Background: a robot's body is a long open tub with a flat lid, sealed by a foam strip. The lid also carries the robot's upper works, so it must rest on something harder than foam. One such support lies along each side; with two per robot, 20 are needed a year.

- The tub is 787 long. Its side flanges are flat from 108 to 134 mm off the centreline.
- The foam is 3 mm thick, ends 114 mm off the centreline and should be squeezed by about a third.
- M6 screws pass 122 off the centreline, at 18, 95, 290, 480, 550, 650 and 750 from the tub's front end.
- M10 bolts of the upper works pass on the same line at 170 and 410.
- The clamped height must not settle with time.
- Rain reaches the outer edge.

The support's thickness sets the squeeze: 2 mm of solid metal closes 3 mm foam by a third, however hard the screws are pulled. Plastic would creep under the M10 bolts and let them loosen, so I take 2 mm aluminium sheet, 5052, coated against the weather.

It is one flat strip over the tub's whole 787 mm, cut by laser with all its holes. Loose washers at each screw would let the lid sag between them and squeeze the foam unevenly. The strip runs from 114.5 to 134 mm off the centreline. That keeps it 0.5 mm from the foam and on the flat of the flange, short of the bend.

Seven 6.6 mm holes and two 11 mm holes lie on one line. The strip has no upper or lower side, so the same piece, turned over, serves the other flange.

CAD program (FreeCAD, mm):

```python
"""Lid spacer."""

import FreeCAD as App
import Part
from FreeCAD import Vector

TUB_X = (-290, 497)
LID_GAP = 2
LID_SPACER_Y = (114.5, 134)
FLANGE_HOLE_Y, LID_SCREW_XS, STAND_SCREW_XS = 122, (-272, -195, 0, 190), (260, 360, 460)
DAMPER_XS = (-120, 120)
CLEAR = {3: 3.4, 4: 4.5, 5: 5.5, 6: 6.6, 8: 9, 10: 11, 12: 13.5, 16: 17.5}


def oblong(x0, x1, y0, y1, z0, z1, r):
    """A plate with its upright edges rounded."""
    plate = Part.makeBox(x1 - x0, y1 - y0, z1 - z0, Vector(x0, y0, z0))
    upright = [e for e in plate.Edges if e.BoundBox.ZLength > (z1 - z0) / 2]
    return plate.makeFillet(r, upright)


def rounds(d, z0, z1, at):
    return [Part.makeCylinder(d / 2, z1 - z0, Vector(x, y, z0)) for x, y in at]


def make_lid_spacer():
    """Its holes lie on y = 0, which is 122 off the tub's centreline; y points outward, and the tub's front end is at x = -290."""
    on_line = lambda xs: [(x, 0) for x in xs]
    spacer = oblong(*TUB_X, *[y - FLANGE_HOLE_Y for y in LID_SPACER_Y], -LID_GAP / 2, LID_GAP / 2, 2)
    holes = rounds(CLEAR[6], -LID_GAP, LID_GAP, on_line(LID_SCREW_XS + STAND_SCREW_XS))
    holes += rounds(CLEAR[10], -LID_GAP, LID_GAP, on_line(DAMPER_XS))
    return spacer.cut(Part.makeCompound(holes))


result = make_lid_spacer()
Part.show(result)
```
